At the back of a robot's forearm a harness comes out of a cable gland, loops over and dives into the middle of the turning tube. The loop works as the tube turns 300° each way, and it needs a cover against knocks and weld spatter.

Datum: the tube's axis on the flat lid. The gland is at x 130, y −110 mm, 36 mm across and 20 high. The loop rises to about 90 mm above the lid. Three M6 threads in the lid lie 102 mm from the axis, at 50°, 140° and 230°. A hose passes behind, so stay below 115 mm.

Fitters take it off to look at the harness. It should be orange like the arm. 200 a year.

A round cover over the tube, drawn out to a corner over the gland, follows the loop: a 92 mm radius on the axis and 30 mm round the gland, joined by straight sides. It is 96 mm high with a 3 mm wall, which leaves 93 inside for a loop of 90.

I mould it in PC-ABS, which is tough, and coloured right through, so it needs no paint and scratches don't show. 200 a year is few for a mould, so the shape has to keep the tool plain. The walls lean 2°, nothing is undercut, and tool and hood part in one direction.

The top edge is rounded to 24 mm outside and 21 inside. The wall stays even there, and the moving harness meets no corner.

Three feet, 6 mm thick, stand outside the wall, so the screws are reached straight from behind and never enter the harness's room.

The model, in build123d:

```python
"""Cable hood."""

import math
from build123d import *

DRAFT = 2
CLEAR = {3: 3.4, 4: 4.5, 5: 5.5, 6: 6.6, 8: 9, 10: 11, 12: 13.5, 16: 17.5, 20: 22, 24: 26}
TUNNEL = (130, 110)
HOOD_R = 92
HOOD_H = 96
HOOD_WALL = 3
WAYS = {"+X": (1, 0, 0), "-X": (-1, 0, 0), "+Y": (0, 1, 0), "-Y": (0, -1, 0), "+Z": (0, 0, 1), "-Z": (0, 0, -1)}
CENTRE = ((0, 0),)


def on(way, x=0, y=0, z=0):
    """The plane through a point that looks one way."""
    return Plane((x, y, z), WAYS["+Y" if "X" in way else "+X"], WAYS[way])


def top(z):
    return on("+Z", z=z)


def polar(radius, *angles):
    return [(radius * math.cos(math.radians(a)), radius * math.sin(math.radians(a))) for a in angles]


HOOD_PLAN = [(0, 0, HOOD_R), (TUNNEL[0], -TUNNEL[1], 30)]
HOOD_SPOTS = polar(HOOD_R + 10, 50, 140, 230)


def hull(plane, circles, inset=0):
    """The outline drawn taut round circles (u, v, radius), which are given anticlockwise."""
    ways = [math.atan2(b[1] - a[1], b[0] - a[0]) - math.acos((a[2] - b[2]) / math.dist(a[:2], b[:2])) for a, b in zip(circles, circles[1:] + circles[:1])]
    rim = lambda c, a: (c[0] + (c[2] - inset) * math.cos(a), c[1] + (c[2] - inset) * math.sin(a))
    with BuildSketch(plane) as outline:
        with BuildLine():
            for k, circle in enumerate(circles):
                turn = (ways[k] - ways[k - 1]) % math.tau
                ThreePointArc(rim(circle, ways[k - 1]), rim(circle, ways[k - 1] + turn / 2), rim(circle, ways[k]))
                Line(rim(circle, ways[k]), rim(circles[(k + 1) % len(circles)], ways[k]))
        make_face()
    return outline.sketch


def discs(plane, d, spots=CENTRE):
    with BuildSketch(plane) as outline:
        with Locations(*spots):
            Circle(d / 2)
    return outline.sketch


def pierce(plane, d, depth, spots=CENTRE):
    extrude(discs(plane, d, spots), -depth, mode=Mode.SUBTRACT)


def mound(outline, height, edge, draft=DRAFT):
    """An outline raised with draft, its top edge rounded."""
    with BuildPart() as lump:
        extrude(outline, height, taper=draft)
        fillet(lump.faces().sort_by(Axis((0, 0, 0), outline.face().normal_at()))[-1].edges(), edge)
    return lump.part


with BuildPart() as hood:
    add(mound(hull(Plane.XY, HOOD_PLAN), HOOD_H, 24))
    extrude(discs(Plane.XY, 28, HOOD_SPOTS), 6)
    add(mound(hull(Plane.XY, HOOD_PLAN, HOOD_WALL), HOOD_H - HOOD_WALL, 24 - HOOD_WALL), mode=Mode.SUBTRACT)
    pierce(top(6), CLEAR[6], 6, HOOD_SPOTS)

result = hood.part
```
